The outer edge of a service deck rests on two levelling feet, and this part gives each foot its thread. It sits under an edge tube, 80 mm square with a 4 mm wall, whose underside is 80 mm above the floor. The foot is a bought one with an M12 stud that ends 78 mm above the floor and a lock nut that is tightened from below. One person with tools on the deck's corner loads it with up to 2 kN. The frame is welded and painted steel, used indoors; 24 pieces a year.

Two turns of thread are all that the tube's 4 mm wall could offer an M12 stud, so the thread needs a block of its own. A 15 mm plate reaches down to 65 mm above the floor. The stud then engages 13 mm, more than its own diameter, and still ends 2 mm short of the tube.

It is S235, like the tube it is welded to, and laser-cut as a 60 mm square with 4 mm corners. That is narrower than the tube, so nothing sticks out beside the deck's edge, and the lock nut finds a flat face below. The blank is small enough to tumble, which breaks its edges. The thread is tapped before welding, while the tap can still run out at the top. Afterwards the tube closes the hole, and even a bottoming tap, with a lead of 1.5 turns or 2.6 mm, would leave at most 12.4 mm of full thread for a stud that goes in 13 mm. The same kind of tap, run in once more after welding and painting, clears what heat and paint have done to the thread.

The model, in FreeCAD:

```python
"""Foot plate; z = 0 is its underside, 65 above the floor."""

import FreeCAD as App
import Part
from FreeCAD import Vector

FOOT_PLATE_W = 60
FOOT_PLATE_T = 15

plate = Part.makeBox(FOOT_PLATE_W, FOOT_PLATE_W, FOOT_PLATE_T, Vector(-FOOT_PLATE_W / 2, -FOOT_PLATE_W / 2, 0))
upright = [e for e in plate.Edges if abs(e.CenterOfMass.z - FOOT_PLATE_T / 2) < 1e-6]
plate = plate.makeFillet(4, upright)
plate = plate.cut(Part.makeCylinder(12 / 2, FOOT_PLATE_T))

result = plate
Part.show(result)
```
